- Connects an actuator's eye to a crank arm, and pushes as well as pulls.
- Datum: the eye's pin axis and the eye's mid-plane.
- Pins: both 12 mm and parallel, 70 mm apart.
- Height: the link has the space from 12 to 25 mm above the mid-plane. Eye and crank arm both lie just below it.
- Two neighbours stand in that height: the actuator's thicker body begins 20 mm from the eye's pin, on the side away from the crank arm, and the hub of a second crank comes within 18 mm of the crank pin's axis.
- At the crank end the pin is held on one side only, so the force tries to tilt the link.
- Bearings: flanged bushes 12 × 14, 12 mm long, flange 20 × 1, with a small bend under the flange.
- Load: up to 2.4 kN along the link, when the actuator holds.
- It turns about 10 degrees on the eye's pin and 60 degrees on the crank's, slowly.
- 160 a year, for a dusty, unheated hall.

With a pin held on one side, the bush's length resists the tilt. I therefore use the whole height: 1 mm for the flange and 12 mm for the link, which seats the bush along its length.

A flat bar with two holes is a laser-cut part, here in S355, painted. The cutter leaves the 14 mm seats small, and they are reamed to give the bushes their press fit. On the flange's side each seat has a 1 mm chamfer, which clears the bend under the flange and leads the bush in.

The crank end has a radius of 14 mm. Beside its hole, 14 × 12 mm of steel is left, and 2.4 kN makes about 14 MPa. If the pin presses only at the flange's edge, 6 mm from the middle of the link's thickness, bending adds about 43 MPa. Together that is 57 MPa, far below the 355 MPa at which S355 yields. The eye end is larger, with a radius of 19 mm. The sides run straight for 40 mm and then taper to the crank end. The eye end clears the actuator's body by 1 mm, and the crank end clears the second crank's hub by 4 mm.

The part in OpenSCAD (millimetres):

```openscad
// Link. One lies above the actuator's eye and one below; their long bushes carry the couple that this makes.
// The origin is on the eye pin's axis, at the upper link's lower face, 13 mm above the eye's mid-plane; X runs to the crank's pin.

$fn = 96;
eps = 0.01;

ARM_END_R = 14;
LINK_L = 70;
LINK_R = 19;
LINK_STRAIGHT = 40;
LINK_T = 12;
PIN_D = 12;
BUSH_WALL = 1;
BUSH_CHAMFER = BUSH_WALL;  // of each bush seat on the flange's side: it clears the bush's bend and leads it in

function polar(radius, angle, about = [0, 0]) = about + radius * [cos(angle), sin(angle)];

module outline() {
    polygon([
        [LINK_STRAIGHT, -LINK_R],
        for (a = [-80:4:80]) polar(ARM_END_R, a, [LINK_L, 0]),
        [LINK_STRAIGHT, LINK_R],
        for (a = [90:3:270]) polar(LINK_R, a)
    ]);
}

module bush_seat() {
    r = PIN_D / 2 + BUSH_WALL;
    translate([0, 0, -eps])
        cylinder(h = LINK_T + 2 * eps, r = r);
    translate([0, 0, -eps])
        cylinder(h = BUSH_CHAMFER + eps, r1 = r + BUSH_CHAMFER + eps, r2 = r);
}

module link() {
    difference() {
        linear_extrude(height = LINK_T)
            outline();
        for (x = [0, LINK_L])
            translate([x, 0, 0])
                bush_seat();
    }
}

link();
```
